Where a flexible cord leaves a hand-wired mains plug, a guard must spread its bending over a length and close the gap round it. The cord's jacket may be anything from 6.3 to 10 mm, and the installer threads it through by hand. The guard is held in the plug's 2 mm rear wall, in a round 14.2 mm opening split across the middle, so that it is laid into one half before the other closes on it. From the wall's outer face, a cord clamp begins 4.5 mm inward, the space inside is 20.8 mm high, and up to 40 mm is free outward. It works in dry indoor racks, and production is 200,000 a year.

Bending calls for a soft material, so the guard is moulded in TPE, in a split cavity with a core pin that draws out at the inner end. The sleeve stands out 34 mm and tapers from 14.5 to 12.5 mm. Its wall thins from 1.9 to about 1.1 mm, so it yields more towards the tip.

The neck is also 14.5 mm and is squeezed 0.3 mm by the split opening. Its groove is 2.2 mm long for the 2 mm wall. A 19 mm flange inside and a 17 mm bead outside stop it both ways. The flange ends 4.2 mm inward, 0.3 mm short of the clamp.

The bore narrows from 10.8 to 10.4 mm, which passes the thickest jacket and lets the pin draw. A lip 0.7 mm long with a 6.5 mm hole closes the tip round thin cords and stretches by 23% for an 8 mm one. For thicker jackets the installer cuts off the rounded end.

The model, in CadQuery:

```python
"""Cord guard."""

import cadquery as cq

GUARD_L, GUARD_ROOT_D, GUARD_TIP_D, GUARD_TIP_R = 34, 14.5, 12.5, 1
NECK_L = 2.2
FLANGE_D = 19
FLANGE_T = 2
BEAD_D = 17
BEAD_T = 1
BEAD_L = 3
BORE_D, BORE_TIP_D, SEAL_D, SEAL_T = 10.8, 10.4, 6.5, 0.7
GUARD_FRONT = -NECK_L - FLANGE_T
GUARD_BORE = [(BORE_D / 2, GUARD_FRONT), (BORE_TIP_D / 2, GUARD_L - GUARD_TIP_R), (SEAL_D / 2, GUARD_L - SEAL_T), (SEAL_D / 2, GUARD_L)]

# Its neck is as thick as the sleeve's root, and is squeezed in the rear wall between a flange and a bead
# A thin lip closes its tip round jackets to 8; for thicker ones the rounded end is cut off
guard = (
    cq.Workplane("XY")
    .polyline([
        *GUARD_BORE[::-1], (FLANGE_D / 2, GUARD_FRONT), (FLANGE_D / 2, -NECK_L), (GUARD_ROOT_D / 2, -NECK_L),
        (GUARD_ROOT_D / 2, 0), (BEAD_D / 2, 0), (BEAD_D / 2, BEAD_T), (GUARD_ROOT_D / 2, BEAD_L),
        (GUARD_TIP_D / 2, GUARD_L),
    ])
    .close()
    .revolve(360, (0, 0, 0), (0, 1, 0))
    .faces(">Y")
    .edges(cq.selectors.RadiusNthSelector(-1))
    .fillet(GUARD_TIP_R)
)

result = guard
```
